Design the duct that takes nine cables and hoses from the top of a cable chain into the side of a robot's arm. It rides up and down with the arm at up to 940 mm/s.

Distances outward are from the arm's side wall:
- A 6 mm flange on the wall carries the duct; its window is 54 × 44 mm.
- The chain comes up from below, centred 255 mm out. Its lines lie in a row 90 mm wide, parallel to the duct, and bend inward on a 48 mm radius.
- In the duct they lie in two layers up to 45.4 mm wide, 18 mm apart.
- The chain hangs on a 3 mm plate, joined to the duct's underside from 170 to 315 mm out. The plate stands 22.5 to 25.5 mm to one side of the duct's middle.
- Load there: 100 N.
- Hands reach in during service. 60 a year.

Box tube of 60 × 50 × 3 mm in S235 already has the flange's 54 × 44 mm inside, so I saw it to length and weld it on. It is 319 mm long and ends 325 mm from the wall, 10 mm beyond the chain's plate.

The lines enter through a slot milled in the underside. The row takes 90 mm and the bend another 48 mm, 138 mm together, so the slot is 160 mm long. It starts 14 mm from the open end. Its 46 mm width just passes the wider layer and leaves a 7 mm strip along each side, on one of which the hanging plate stands, all but 0.5 mm of its thickness.

The slot and the open end are chamfered by 0.5 mm on both their outside and inside edges, because cables and hands touch them. A chamfer on the slot's outside alone would leave a sharp edge inside the tube, where the lines bend in over it and a hand can catch on it when drawn back. That inside edge is broken with a file or deburring tool through the slot, before the duct is welded on. Strength isn't an issue: 100 N × 255 mm on the full section gives about 3 MPa.

The model, in CadQuery:

```python
"""Moving duct."""

import cadquery as cq

EDGE_BREAK = 0.5
DUCT_W, DUCT_H, DUCT_T, DUCT_END = 60, 50, 3, -425
DUCT_SLOT_L, DUCT_SLOT_W, DUCT_SLOT_R, DUCT_SLOT_END = 160, 46, 8, 14
DUCT_FLANGE_T = 6
INNER_W = 200
MOVING_DUCT_X = -INNER_W / 2


def box_tube(w, h, wall, x0, x1):
    plane = cq.Workplane("YZ", origin=(x0, 0, 0))
    outside = plane.rect(w, h).extrude(x1 - x0).edges("|X").fillet(2 * wall)
    inside = plane.rect(w - 2 * wall, h - 2 * wall).extrude(x1 - x0).edges("|X").fillet(wall)
    return outside.cut(inside)


def duct(length):
    """Its open end lies at x = 0."""
    slot = (
        cq.Workplane("XY")
        .center(DUCT_SLOT_END + DUCT_SLOT_L / 2, 0)
        .rect(DUCT_SLOT_L, DUCT_SLOT_W)
        .extrude(-DUCT_H)
        .edges("|Z")
        .fillet(DUCT_SLOT_R)
    )
    return box_tube(DUCT_W, DUCT_H, DUCT_T, 0, length).cut(slot)


tube = duct(MOVING_DUCT_X - DUCT_FLANGE_T - DUCT_END)
# the slot's edges on the slotted wall's outside and inside faces
around_slot = cq.selectors.BoxSelector(
    (DUCT_SLOT_END - 0.5, -DUCT_SLOT_W / 2 - 0.5, -DUCT_H / 2 - 0.5),
    (DUCT_SLOT_END + DUCT_SLOT_L + 0.5, DUCT_SLOT_W / 2 + 0.5, -DUCT_H / 2 + DUCT_T + 0.5),
)
result = (
    tube.edges(around_slot)
    .edges("not |Z")
    .add(tube.edges("<X"))
    .chamfer(EDGE_BREAK)
)
```
